Near the wrist of a robot arm, a 38 mm round opening gives access to the screws and leads of a joint. This lid closes it. The opening lies in a flat round face 56 mm across, with three M3 threads on a 47 mm circle, one of them in the forearm's long direction. The leads inside come close to the opening. Outside, a tool lead 5 mm thick runs along the forearm over the middle of the lid, and has to be held there but come free by hand. The arm works in rain, and a film of sealant goes on the face. The yearly need is 80, and the lid carries no load but the lead's tug.

Holding the tool lead is the part that shapes this lid. A clip 10 mm long stands on its middle, with a 5.2 mm eye and a mouth of 4.2 mm. The 5 mm lead snaps in and can be pulled out again, so PA12 suits it: the clip's arms have to spring.

Lid and clip are printed as one piece. That saves a separate clip and its screw, and 80 a year don't call for a mould.

The disc matches the 56 mm face and is 5 mm thick, enough for three countersunk M3 heads. A ring 37.5 mm across drops 2 mm into the opening and centres the lid while the sealant is wet. Inside the ring the disc is hollowed by 3 mm to give the leads room, which leaves a 2 mm roof.

CAD program (build123d, mm):

```python
"""Forearm lid."""

from dataclasses import dataclass
from functools import cache
from build123d import *

CLEAR = {2: 2.4, 2.5: 2.9, 3: 3.4, 4: 4.5, 5: 5.5, 6: 6.6, 10: 11}
SUNK_HEAD = 2.24  # ISO 10642: head diameter over thread diameter


@dataclass(frozen=True)
class JointSize:
    name: str
    dia: float  # housing
    gear: float  # reducer, with its crossed-roller bearing
    gear_pcd: float
    spline: float  # flexspline's cup
    boss: float  # on the cup's floor
    cup: float  # from the boss's face to the circular spline
    teeth: float  # circular spline's width
    ring: float  # output ring, which pilots the next link
    gear_screw: int  # length
    out_pcd: float
    out_screw: int
    stator: float
    air: float  # stator's bore
    core: float  # stator's stack
    coil: float  # winding head
    spigot: float  # between links
    roll: float  # from a corner housing's axis to the output face of J4 or J6 on its stub
    ratio: int

    @property
    def gear_len(self):
        return BOSS_FACE + self.cup + self.teeth

    @property
    def seat(self):  # shoulder under the adapter plate
        return self.gear_len + PLATE_RIM

    @property
    def stack_end(self):  # the large winding head goes round the adapter plate's hub
        return (self.seat + 1 if self.air > PLATE_HUB_D else self.gear_len + PLATE_HUB + 0.5) + self.coil + self.core

    @property
    def wall(self):  # inner face of the back wall
        return self.stack_end + self.coil + 1

    @property
    def back(self):
        return self.wall + BACK_WALL

    @property
    def reach(self):  # from the output face to the axis of a corner housing's stub
        return self.back + CAP_SKIRT

    @property
    def stub(self):  # from a corner housing's axis to the shoulder of its spigot
        return self.dia / 2 + 1 + STUB_RING


SMALL = JointSize("Small", dia=56, gear=50, gear_pcd=44, spline=36, boss=23, cup=17.5, teeth=6, ring=30, gear_screw=35, out_pcd=22, out_screw=3,
                  stator=38, air=24, core=10, coil=3, spigot=50, roll=132, ratio=100)  # J4, J5, J6
BOSS_FACE = 12.5
PLATE_RIM, PLATE_HUB, PLATE_HUB_D, BACK_WALL = 3, 6.5, 29, 7
STUB_RING = 6
CAP_SKIRT = 4
FORE_ROOM = 38
FORE_LID_T = 5
FORE_LID_PCD = 47


def profile(*points, plane=Plane.XZ, radii=()):
    """A closed outline on a plane; radii rounds its corners, in their order (0 leaves one sharp)."""
    with BuildSketch() as outline:
        with BuildLine():
            Polyline(*points, close=True)
        make_face()
        for corner, radius in zip(points, radii):
            if radius:
                fillet(outline.vertices().sort_by_distance((*corner, 0))[0], radius)
    return plane * outline.sketch


def ring(bore, outside, z0, z1, edge=0):
    """The section of a ring, to revolve about z."""
    r, big = bore / 2, outside / 2
    if not edge:
        return profile((r, z0), (big, z0), (big, z1), (r, z1))
    return profile((r, z0), (big - edge, z0), (big, z0 + edge), (big, z1 - edge), (big - edge, z1), (r, z1))


def circle_of(pcd, count, z=0.0, start=0.0):
    return [Rot(0, 0, start + 360 * k / count) * Pos(pcd / 2, 0, z) for k in range(count)]


FLIP = Rot(180, 0, 0)


class Bore(BasePartObject):
    """A flat-bottomed hole that goes one way only, along -z."""

    def __init__(self, d, depth):
        super().__init__(Solid.make_cylinder(d / 2, depth, Plane.XY.offset(-depth)), mode=Mode.SUBTRACT)


class SunkHole(BasePartObject):
    """A clearance hole with a 90 degree countersink for an ISO 10642 head that lies sink below the face."""

    def __init__(self, d, depth, sink=0.0):
        top, r = SUNK_HEAD * d / 2 + sink, CLEAR[d] / 2
        corners = [(0, 0.5), (top + 0.5, 0.5), (r, r - top), (r, -depth), (0, -depth)]
        super().__init__(Solid.revolve(Face(Wire.make_polygon([(x, 0, z) for x, z in corners])), 360, Axis.Z), mode=Mode.SUBTRACT)


LID_EYE = FORE_LID_T + 3


@cache
def make_forearm_lid():
    with BuildPart() as lid:
        Cylinder(SMALL.dia / 2, FORE_LID_T, align=(Align.CENTER, Align.CENTER, Align.MIN))
        fillet(lid.edges().sort_by(Axis.Z)[-1], 1.5)
        revolve(ring(FORE_ROOM - 4, FORE_ROOM - 0.5, -2, 0))
        with Locations(FLIP):
            Bore(FORE_ROOM - 4, FORE_LID_T - 2)
        with Locations(circle_of(FORE_LID_PCD, 3, FORE_LID_T)):
            SunkHole(3, FORE_LID_T)
        with BuildSketch(Plane.YZ):  # the tool lead snaps in
            with Locations((0, LID_EYE)):
                Circle(4.2)
                Circle(2.6, mode=Mode.SUBTRACT)
                Rectangle(4.2, 5, align=(Align.CENTER, Align.MIN), mode=Mode.SUBTRACT)
        extrude(amount=5, both=True)
    return lid.part


result = make_forearm_lid()
```
